On the scissor lift of a sewer crawler, stainless links swing on M6 screws, through 47° at their ends and 94° where two of them cross. A bush is wanted between screw and link.

The link is 5 mm thick with a reamed 10 mm hole. On one side of it is a flat spacer, 16 mm across, around the same screw; on the other side comes the screw's head, a washer or a nut. The screw must be tightened fully, yet the link has to swing freely and must not slip off sideways.

The worst load comes when the crawler is hoisted with its lift down: 1.75 kN across the pin. Movement is slow and rare, in sewage, often without grease. There are six such pivots in each crawler, so 240 bushes a year.

The screw should clamp the bush and not the link. So the journal is 5.2 mm long for a 5 mm link: it butts on the spacer and leaves 0.2 mm for the link to swing.

A 14 mm flange, 2 mm thick, keeps the link from coming off and spreads the screw's clamping force. The journal is 9.95 mm across in the 10 mm hole, and the bore is 6.1 mm for the screw.

The hoisting load gives 1750 / (10 × 5) = 35 MPa on the journal, low enough for slow swinging. I choose nickel silver: it runs on stainless steel without seizing and stands sewage without grease, where a plain steel sleeve would rust or gall.

It is turned from bar, journal first, and parted off behind the flange. Small chamfers at the journal's end and the flange's rim lead it in and take off the burr.

The bore's mouth in the flange's face has a 0.4 mm chamfer, which opens it to 6.9 mm. The fillet under an M6 screw's head is up to 6.8 mm across, so a head that sits straight on the flange would ride on the sharp edge of a plain 6.1 mm bore and not seat flat. A countersink cuts this chamfer after parting off.

The part in OpenSCAD (millimetres):

```openscad
// Pivot bush.

$fn = 96;

LINK_T = 5;
JOURNAL_D = 10;
BUSH_FLANGE = [14, 2];
FLOAT = 0.1;
PIVOT_JOURNAL = LINK_T + 2 * FLOAT;

journal = PIVOT_JOURNAL;
bore = 6.1;
outside = JOURNAL_D - 0.05;
flange = BUSH_FLANGE[0];
mouth = 0.4;  // clears the fillet under an M6 head, up to 6.8 across
chamfer = 0.3;

thick = BUSH_FLANGE[1];

rotate_extrude()
    polygon([
        [bore / 2, -mouth],
        [bore / 2 + mouth, 0],
        [flange / 2 - chamfer, 0],
        [flange / 2, -chamfer],
        [flange / 2, -thick],
        [outside / 2, -thick],
        [outside / 2, -thick - journal + chamfer],
        [outside / 2 - chamfer, -thick - journal],
        [bore / 2, -thick - journal]
    ]);
```
